Main disc of a tool changer's tool side. Depths from its top face; R is radius in mm; angles from the module flat.

From above: a hub, 55 across, reaches 2.2 deep. Its eight air plugs, 9.7 across, R17, ±30/70/110/150°, reach 9.7; each has an O-ring, 1.5 mm cord on a 7.6 groove, centred at 5.2. Three studs, R35, 0/120/240°, have 10.99 mm collars sunk 2.2 and M6 × 0.75 threads to 10.7; each pulls up with 1,125 N.

From below: a flange with a 58 mm socket, 4.8 deep; M5 screws entering 7.5, R25, 70/160/250/340°; 4 mm dowel, R23, 0°; a storage stand's pin, under 4 mm, R42, 180°.

Rim: G1/8 ports at ±30/65/95/150°, 10 bar; module M3, 16 × 6.

Room 100 × 22. 500 yearly.

Eight G1/8 ports round the rim ask for 14 mm of height, which leaves 2.1 mm above and below each thread. A 5 mm boss underneath, 57.96 mm across, centres the flange and gives its M5 screws more depth.

The top has a 56 mm recess, 2.5 mm deep, so the hub goes in without touching. The sockets are 10.0 mm, which squeezes the 1.5 mm cords by 20 per cent. Their mouths open to 10.8 mm at 15 degrees a side, since eight rings go in at once by hand. A 3 mm drilling joins each socket to its port, set sideways where a flange screw is in the way.

The studs' collars sit in 11 mm counterbores with 0.01 mm of play. Their floors are milled at one cutter setting, so all three studs stand equally high. The disc is 6061, turned, then milled from both faces, with the ports drilled in an indexing jig.

CAD program (build123d, mm):

```python
"""Tool body. Z = 0 is the disc's underside; the top face is at Z = 14, and the boss reaches down to Z = -5."""

from math import cos, radians, sin, tan
from build123d import *

ISO_BOLT_R = 25
WIDE_PILOT_PLAY = 0.04
PRESS = 0.02
EDGE = 0.3
LEAD_IN = 0.5
POINT = 140  # carbide drills
JIG_POINT = 118  # HSS drills
PITCH = {2.5: 0.45, 3: 0.5, 4: 0.7, 5: 0.8, 6: 1}
FINE_PITCH = 0.75
DOWEL_D = 4
DOWEL_DEPTH = 5
DOWEL_DRILLED = 6
REAM_STOCK = 0.2
BODY_D, BODY_H = 90, 14
FACET_R = 44.3
PORT_ANGLES = (30, 65, 95, 150, -150, -95, -65, -30)
PORT_D = 9.728
PORT_DRILL = 8.8
PORT_THREAD, PORT_DEPTH = 7, 8.4  # for fittings with a 5.5 stud
FLAT_R = 43.5
MODULE_SCREW, MODULE_SPAN, MODULE_RISE = 3, 16, 6
MODULE_THREAD, MODULE_DEPTH = 4.5, 5.5
PLUG_R = 17
PLUG_ANGLES = (30, 70, 110, 150, -150, -110, -70, -30)
STUD_R = 35
STUD_ANGLES = (0, 120, 240)
HUB_PROUD = 2.5
LATCH_SEAT_R = 44.8
LATCH_ANGLE = -80
RECESS_D = 56  # takes the hub
SOCKET_D, SOCKET_DEPTH, SOCKET_DRILL, SOCKET_DRILLED = 10, 6.5, 9.8, 7
SOCKET_MOUTH_D, SOCKET_MOUTH_ANGLE = 10.8, 30  # 15 degrees a side: the eight greased rings go in with about 70 N
TOOL_WAY_D, TOOL_WAY_Z = 3, (6.5, 4.8)  # height in the port and at the socket
TOOL_WAY_SIDE = (0, -2.5, 1.5, -0.5, 0, -1.5, 0, -0.5)  # each passes beside the flange screws
BOSS_D, BOSS_H, TOOL_BORE = 58, 5, 20
STAND_HOLE_D, STAND_HOLE_R, STAND_HOLE_ANGLE = 4, 42, 180
STAND_HOLE_DEPTH = 5
RECESS_DEPTH = HUB_PROUD
COLLAR_D = 11
COLLAR_H = 2.2
STUD_THREAD = 6
STUD_TAPPED, STUD_DRILLED = 11.85, 13
FLANGE_SCREW = 5
FLANGE_SCREW_ANGLES = (70, 160, 250, 340)
FLANGE_THREAD = 8.7
FLANGE_DRILLED = 9.9
FLANGE_DOWEL_R, FLANGE_DOWEL_ANGLE = 23, 0
DOWN = (Align.CENTER, Align.CENTER, Align.MAX)


def polar(r, angle):
    return r * cos(radians(angle)), r * sin(radians(angle))


def from_above(r, angles, z):
    """Mouths of holes on a circle, in a face that looks up."""
    return Locations(*[Location((*polar(r, a), z)) for a in angles])


def from_below(r, angles, z):
    return Locations(*[Location((*polar(r, a), z), (180, 0, 0)) for a in angles])


def facing(r, angle, z, side=0):
    """The mouth of a hole in an upright face at radius r."""
    out, across = Vector(*polar(1, angle)), Vector(*polar(1, angle + 90))
    return Plane(out * r + across * side + Vector(0, 0, z), x_dir=across, z_dir=out)


def hole(d, depth, point=None, mouth=0):
    """Cuts a hole at each current location, with a drill's point and a chamfered mouth if asked for."""
    Cylinder(d / 2, depth, align=DOWN, mode=Mode.SUBTRACT)
    if point:
        with Locations((0, 0, -depth)):
            Cone(0, d / 2, d / 2 / tan(radians(point / 2)), align=DOWN, mode=Mode.SUBTRACT)
    if mouth:
        Cone(d / 2, d / 2 + mouth, mouth, align=DOWN, mode=Mode.SUBTRACT)


def tapped(d, depth, drilled, point=POINT):
    hole(d - PITCH[d], drilled, point)
    hole(d, depth)


def reamed(d, depth, drilled):
    hole(round(d) - REAM_STOCK, drilled, POINT)
    hole(d, depth, mouth=EDGE)


def seal_lead_in(d, mouth_d, angle):
    """The cone that leads an O-ring into a bore; angle is the whole cone's."""
    Cone(d / 2, mouth_d / 2, (mouth_d - d) / 2 / tan(radians(angle / 2)), align=DOWN, mode=Mode.SUBTRACT)


def rim(part, d, z):
    """The round edge of diameter d at height z."""
    return [e for e in part.edges().filter_by(GeomType.CIRCLE) if abs(2 * e.radius - d) < 1e-3 and abs(e.arc_center.Z - z) < 1e-3]


def body_flats(latch):
    """(radius, angle) of each flat on a body's rim."""
    return [(FLAT_R, 0), *[(FACET_R, a) for a in PORT_ANGLES], *[(LATCH_SEAT_R, LATCH_ANGLE)] * latch]


def body_outline(latch):
    with BuildSketch() as outline:
        Circle(BODY_D / 2)
        for r, angle in body_flats(latch):
            with PolarLocations(r, 1, angle):
                Rectangle(BODY_D, BODY_D, align=(Align.MIN, Align.CENTER), mode=Mode.SUBTRACT)
    return outline.sketch


def port_mouths():
    return [facing(FACET_R, a, BODY_H / 2) for a in PORT_ANGLES]


def module_mouths():
    return [facing(FLAT_R, 0, (BODY_H + j * MODULE_RISE) / 2, i * MODULE_SPAN / 2) for i in (-1, 1) for j in (-1, 1)]


def airway(port, plug, sides, heights):
    """Mouth and length of the drilling from a port to its plug; sides and heights hold in the port and at the plug."""
    middle = facing(FACET_R - PORT_DEPTH / 2, port, heights[0], sides[0]).origin
    end = facing(PLUG_R * cos(radians(plug - port)), port, heights[1], sides[1]).origin
    out = (middle - end).normalized()
    mouth = middle + out * (PORT_DEPTH / 2)
    return Plane(mouth, z_dir=out), (mouth - end).length


def tool_airways():
    return [airway(a, b, (s, s), TOOL_WAY_Z) for a, b, s in zip(PORT_ANGLES, PLUG_ANGLES, TOOL_WAY_SIDE)]


def rim_holes(airways, way_d):
    """Air ports with their drillings, and the module's four threads."""
    with Locations(*port_mouths()):
        hole(PORT_DRILL, PORT_DEPTH, JIG_POINT)
        hole(PORT_D, PORT_THREAD)
    for mouth, length in airways:
        with Locations(mouth):
            hole(way_d, length, JIG_POINT)
    with Locations(*module_mouths()):
        tapped(MODULE_SCREW, MODULE_THREAD, MODULE_DEPTH, JIG_POINT)


boss, floor = BOSS_D - WIDE_PILOT_PLAY, BODY_H - RECESS_DEPTH
with BuildPart() as body:
    extrude(body_outline(latch=False), BODY_H)
    chamfer(body.edges().group_by(Axis.Z)[0] + body.edges().group_by(Axis.Z)[-1], EDGE)
    Cylinder(boss / 2, BOSS_H, align=DOWN)
    chamfer(rim(body, boss, -BOSS_H), LEAD_IN)
    with from_above(0, [0], BODY_H):
        hole(RECESS_D, RECESS_DEPTH, mouth=EDGE)
        hole(TOOL_BORE, BODY_H + BOSS_H)
    with from_above(PLUG_R, PLUG_ANGLES, floor):
        hole(SOCKET_DRILL, SOCKET_DRILLED, JIG_POINT)
        hole(SOCKET_D, SOCKET_DEPTH)
        seal_lead_in(SOCKET_D, SOCKET_MOUTH_D, SOCKET_MOUTH_ANGLE)
    with from_above(STUD_R, STUD_ANGLES, BODY_H):
        hole(STUD_THREAD - FINE_PITCH, STUD_DRILLED)
        hole(STUD_THREAD, STUD_TAPPED)
        hole(COLLAR_D, COLLAR_H, mouth=EDGE)
    with from_below(ISO_BOLT_R, FLANGE_SCREW_ANGLES, -BOSS_H):
        tapped(FLANGE_SCREW, FLANGE_THREAD, FLANGE_DRILLED)
    with from_below(FLANGE_DOWEL_R, [FLANGE_DOWEL_ANGLE], -BOSS_H):
        reamed(DOWEL_D - PRESS, DOWEL_DEPTH, DOWEL_DRILLED)
    with from_below(STAND_HOLE_R, [STAND_HOLE_ANGLE], 0):
        hole(STAND_HOLE_D, STAND_HOLE_DEPTH, POINT)
    rim_holes(tool_airways(), TOOL_WAY_D)

result = body.part
```
